This tray carries a server drive's board and forms its underside, 69.85 ± 0.25 mm wide and within x = 0 to −100.1 (x from the plug-end datum, y from the middle, z up from the underside of the mounting pads); 500,000 a year. M3 screws enter from below (y ±30.86) or the sides (z 3.0) at x −14.0 and −90.6, taking 530 N each in shock; above them M2 screws hold the cover at z 13.0, through 7.0 wide board cut-outs. The board lies at z 6.0, with M2 screws at x −23 and −75, y ±29.2, and a 2.2 hole and a slot at x −7 and −82.5, y 29.2; cooling pads need faces at z 3.575 (36×19 at x −75, y ±13.1) and 3.75 (31×21 at −38, −2.5), a plug 42.73 wide at y −4.8 reaches back to x −6.8 and down to z 0.8, with contacts behind down to z 1.785, and air enters opposite.

The tray needs threads, seats and heat paths in one piece, so it is die-cast in A380 aluminium. Walls are 1.5 at the rim and thicken downward, because the inside has 3° of draft and the outside 1.5°.

Four columns, tied to the long walls, take the M3 screws at the foot and the cover's M2 screws at the top. The side and bottom threads cross, leaving about 1.4 of full thread from below: 530 N on π × 3 × 1.4 × 0.8 = 10.6 mm² is 50 MPa.

Only small pads, 0.3 proud of the floor, are milled to the mounting envelope. The rim and the four board seats are also milled, each to one level. Two cast pins locate the board.

Pedestals rise from the floor to the cooling pads. The plug's notch is open upward, so board and plug drop in together. The floor's top is at z 1.7, only 0.085 below the contacts, so a 0.4 recess is sunk there. The air slot in the end wall needs the mould's one slide.

CAD program (FreeCAD, mm):

```python
"""Shell."""

from math import radians, tan
import FreeCAD as App
import Part
from FreeCAD import Vector

WIDTH = 69.85
MOUNT_X, MOUNT_Y, SIDE_HOLE_Z = (-14.0, -90.6), 30.86, 3.0
MOUNT_D, MOUNT_SINK_D = 3.0, 3.2  # M3
MOUNTS = [(x, side * MOUNT_Y) for x in MOUNT_X for side in (1, -1)]
M2_PITCH, M3_PITCH, TAP_LEAD = 0.4, 0.5, 2.5
BOTTOM_TAPPED, SIDE_TAPPED = (full + TAP_LEAD * M3_PITCH for full in (3.5, 4.0))
CASE_TAPPED, BOARD_TAPPED = (full + TAP_LEAD * M2_PITCH for full in (3.8, 3.0))
SHELL_END, SHELL_L, SHELL_W, RIM_Z = -0.4, 99.5, 69.3, 13.0
SHELL_X = SHELL_END - SHELL_L / 2
DRAFT, CORNER_R, EDGE_R = 1.5, 3.3, 0.7
PAD_W, PAD_RISE, PAD_DRAFT, PAD_CHAMFER = 5.7, 0.3, 1, 0.3  # mounting pads, milled bright after coating
SLOT_W, SLOT_H, SLOT_Z = 19.7, 2.2, 9.1  # at its inner end
NOTCH_GAP, NOTCH_R = 0.25, 0.5
FLOOR, WALL, ROOM_R, ROOT_R = 1.4, 1.5, 2.3, 0.8
FLOOR_Z = PAD_RISE + FLOOR
INNER_DRAFT, BOSS_DRAFT, PEDESTAL_DRAFT = 3, 5, 15
COLUMN_W = 4.6  # the mounting bosses rise to the rim and take the case screws
SCREW_BOSS_W, SEAT_D, SEAT_RISE = 4.8, 4.4, 0.2
PIN_BOSS_W, PIN_D, PIN_H = 3.0, 2.0, 1.6
RELIEF_W, RELIEF_L, RELIEF_DEPTH = 9.0, 5.0, 0.4  # clears the key contacts' tails
STOCK, CORED_D, CORED_DEPTH = 0.3, 2.5, 5.8  # as cast: left where it is milled, and the lead of each bottom hole
CAST_RIM_Z = RIM_Z + STOCK
SCREW_D = 2.0
SEAT_X, SEAT_Y, PIN_X = (-23.0, -75.0), 29.2, (-7.0, -82.5)
SEATS = [(x, side * SEAT_Y) for x in SEAT_X for side in (1, -1)]
PINS = [(x, SEAT_Y) for x in PIN_X]
PLUG_X = -4.6
PLUG_Y = -4.8
PLUG_W = 42.73
PLUG_BACK = 2.2
KEY_Y = 5.08
BOARD_Z = 6.0
BOARD_W = 64.0
FLASH, FLASH_PITCH = (18.0, 12.0, 1.3), (20.6, 13.1)
BANKS = [(-75.0, side * FLASH_PITCH[1]) for side in (1, -1)]  # four packages a bank, on each face
FLASH_PAD = (36.0, 19.0, 1.5)
BACKING_PAD, BACKING_AT = (31.0, 21.0, 3.0), (-38.0, -2.5)  # under controller and DRAM: it balances the pads above them
SQUEEZED, THERMAL_PAD_R = 0.75, 1.5
LOWER_FLASH_FACE = BOARD_Z - FLASH[2] - SQUEEZED * FLASH_PAD[2]
BACKING_FACE = BOARD_Z - SQUEEZED * BACKING_PAD[2]
UP, DOWN = Vector(0, 0, 1), Vector(0, 0, -1)


def rounded_block(place, length, width, radius, z, height, taper):
    """A rounded rectangle at height z, drawn out by height (down if negative) and narrowing by taper."""
    spread = -abs(height) * tan(radians(taper))
    x, y = length / 2 - radius, width / 2 - radius
    ends = []
    for level, corner in ((z, radius), (z + height, radius + spread)):
        arcs = [
            Part.makeCircle(corner, Vector(place[0] + i * x, place[1] + j * y, level), UP, start, start + 90)
            for i, j, start in ((1, 1, 0), (-1, 1, 90), (-1, -1, 180), (1, -1, 270))
        ]
        edges = []
        for arc, following in zip(arcs, arcs[1:] + arcs[:1]):
            edges += [arc, Part.makeLine(arc.Vertexes[-1].Point, following.Vertexes[0].Point)]
        ends.append(Part.Wire(edges))
    return Part.makeLoft(ends, True, True)


def lugs(places, width, reach, z, height, taper):
    """Round-ended blocks from height z, from each place out to y = +-reach."""
    spread = -abs(height) * tan(radians(taper))
    blocks = []
    for x, y in places:
        side = 1 if y > 0 else -1
        end_y = side * reach
        ends = []
        for level, r in ((z, width / 2), (z + height, width / 2 + spread)):
            a, b = Vector(x - r, end_y, level), Vector(x - r, y, level)
            c, d = Vector(x + r, y, level), Vector(x + r, end_y, level)
            ends.append(Part.Wire([
                Part.makeLine(a, b),
                Part.Arc(b, Vector(x, y - side * r, level), c).toShape(),
                Part.makeLine(c, d),
                Part.makeLine(d, a),
            ]))
        blocks.append(Part.makeLoft(ends, True, True))
    return blocks


def cones(places, d, z, height):
    """Round pegs that stand on height z and narrow upward by the bosses' draft."""
    top_r = d / 2 - height * tan(radians(BOSS_DRAFT))
    return [Part.makeCone(d / 2, top_r, height, Vector(x, y, z)) for x, y in places]


def case_block(foot_z, taper, inset=0.0, radius=None):
    """The shell's outside at the cast rim, moved in by inset and drawn down to foot_z."""
    inset += (RIM_Z - CAST_RIM_Z) * tan(radians(DRAFT))
    return rounded_block((SHELL_X, 0), SHELL_L - 2 * inset, SHELL_W - 2 * inset,
                         radius or CORNER_R - inset, CAST_RIM_Z, foot_z - CAST_RIM_Z, taper)


def pedestal(place, pad, face, root):
    """A block that carries a thermal pad at height face and widens toward root."""
    return rounded_block(place, pad[0], pad[1], THERMAL_PAD_R, face, root - face, -PEDESTAL_DRAFT)


def shell_outside():
    """The shell's outer form as cast, still solid."""
    outside = case_block(PAD_RISE, DRAFT)
    outside = outside.makeFillet(EDGE_R, [e for e in outside.Edges if e.CenterOfMass.z < PAD_RISE + 0.001])
    outside = outside.fuse(lugs(MOUNTS, PAD_W, WIDTH / 2 + STOCK, -STOCK, CAST_RIM_Z + STOCK, -PAD_DRAFT))
    return outside.removeSplitter().cut(cones(MOUNTS, CORED_D, -STOCK, CORED_DEPTH))


def shell_room():
    """The room inside the shell, round its bosses and pedestals."""
    boss_z = BOARD_Z - SEAT_RISE
    room = case_block(FLOOR_Z, INNER_DRAFT, WALL, ROOM_R)
    for places, width, top in ((MOUNTS, COLUMN_W, CAST_RIM_Z), (SEATS, SCREW_BOSS_W, boss_z), (PINS, PIN_BOSS_W, boss_z)):
        room = room.cut(lugs(places, width, WIDTH / 2, top, FLOOR_Z - top, -BOSS_DRAFT))
    for place in BANKS:
        room = room.cut(pedestal(place, FLASH_PAD, LOWER_FLASH_FACE, FLOOR_Z))
    room = room.cut(pedestal(BACKING_AT, BACKING_PAD, BACKING_FACE, FLOOR_Z))

    # Each boss blends into its long wall, and everything into the floor
    straight = SHELL_L / 2 - WALL - ROOM_R - ROOT_R / 2

    def blended(edge):
        center = edge.CenterOfMass
        at_wall = (abs(center.x - SHELL_X) < straight and abs(center.y) > BOARD_W / 2
                   and edge.BoundBox.ZLength > FLOOR)
        return at_wall or center.z < FLOOR_Z + 0.001

    room = room.makeFillet(ROOT_R, [e for e in room.Edges if blended(e)])
    for places, d, h in ((SEATS, SEAT_D, SEAT_RISE + STOCK), (PINS, PIN_D, PIN_H)):
        room = room.cut(cones(places, d, boss_z, h))
    return room


def plug_notch():
    """The opening for the plug, through the floor and up the end wall."""
    return rounded_block((0, PLUG_Y), 2 * (PLUG_BACK - PLUG_X + NOTCH_GAP), PLUG_W + 2 * NOTCH_GAP,
                         NOTCH_R, PAD_RISE, CAST_RIM_Z - PAD_RISE, -DRAFT)


def end_slot():
    """The vent in the far end."""
    depth = WALL + 1
    spread = depth * tan(radians(INNER_DRAFT))
    far_end = SHELL_END - SHELL_L
    ends = []
    for x, grown in ((far_end + depth, 0), (far_end, spread)):
        y, z = SLOT_W / 2 + grown, SLOT_H / 2 + grown
        ends.append(Part.makePolygon([
            Vector(x, i * y, SLOT_Z + j * z)
            for i, j in ((-1, -1), (1, -1), (1, 1), (-1, 1), (-1, -1))
        ]))
    return Part.makeLoft(ends, True, True)


def shell_casting():
    relief = rounded_block((PLUG_X - PLUG_BACK, PLUG_Y + KEY_Y), 2 * RELIEF_L, RELIEF_W,
                           ROOM_R, FLOOR_Z, -RELIEF_DEPTH, PEDESTAL_DRAFT)
    return shell_outside().cut(shell_room()).cut(plug_notch()).cut(end_slot()).cut(relief)


def mount_hole(point, direction, depth):
    """A mounting hole with its 90 degree countersink, from point along direction."""
    sink_r = MOUNT_SINK_D / 2
    hole = Part.makeCylinder(MOUNT_D / 2, depth, point, direction)
    return hole.fuse(Part.makeCone(sink_r, 0, sink_r, point, direction))


# The pads are milled to the standard's envelope, the rim and the board's seats each to one level
envelope = Part.Face(Part.makePolygon([
    Vector(0, -WIDTH / 2 + PAD_CHAMFER, 0),
    Vector(0, WIDTH / 2 - PAD_CHAMFER, 0),
    Vector(0, WIDTH / 2, PAD_CHAMFER),
    Vector(0, WIDTH / 2, RIM_Z),
    Vector(0, -WIDTH / 2, RIM_Z),
    Vector(0, -WIDTH / 2, PAD_CHAMFER),
    Vector(0, -WIDTH / 2 + PAD_CHAMFER, 0),
])).extrude(Vector(SHELL_END - SHELL_L - STOCK, 0, 0))
shell = shell_casting().common(envelope)
shell = shell.cut([Part.makeCylinder(SEAT_D / 2, STOCK, Vector(x, y, BOARD_Z)) for x, y in SEATS])
shell = shell.cut([Part.makeCylinder(SCREW_D / 2, BOARD_TAPPED, Vector(x, y, BOARD_Z), DOWN) for x, y in SEATS])
shell = shell.cut([Part.makeCylinder(SCREW_D / 2, CASE_TAPPED, Vector(x, y, RIM_Z), DOWN) for x, y in MOUNTS])
shell = shell.cut([mount_hole(Vector(x, y, 0), UP, BOTTOM_TAPPED) for x, y in MOUNTS])
for side in (1, -1):
    shell = shell.cut([
        mount_hole(Vector(x, side * WIDTH / 2, SIDE_HOLE_Z), Vector(0, -side, 0), SIDE_TAPPED)
        for x in MOUNT_X
    ])

result = shell.removeSplitter()
Part.show(result)
```
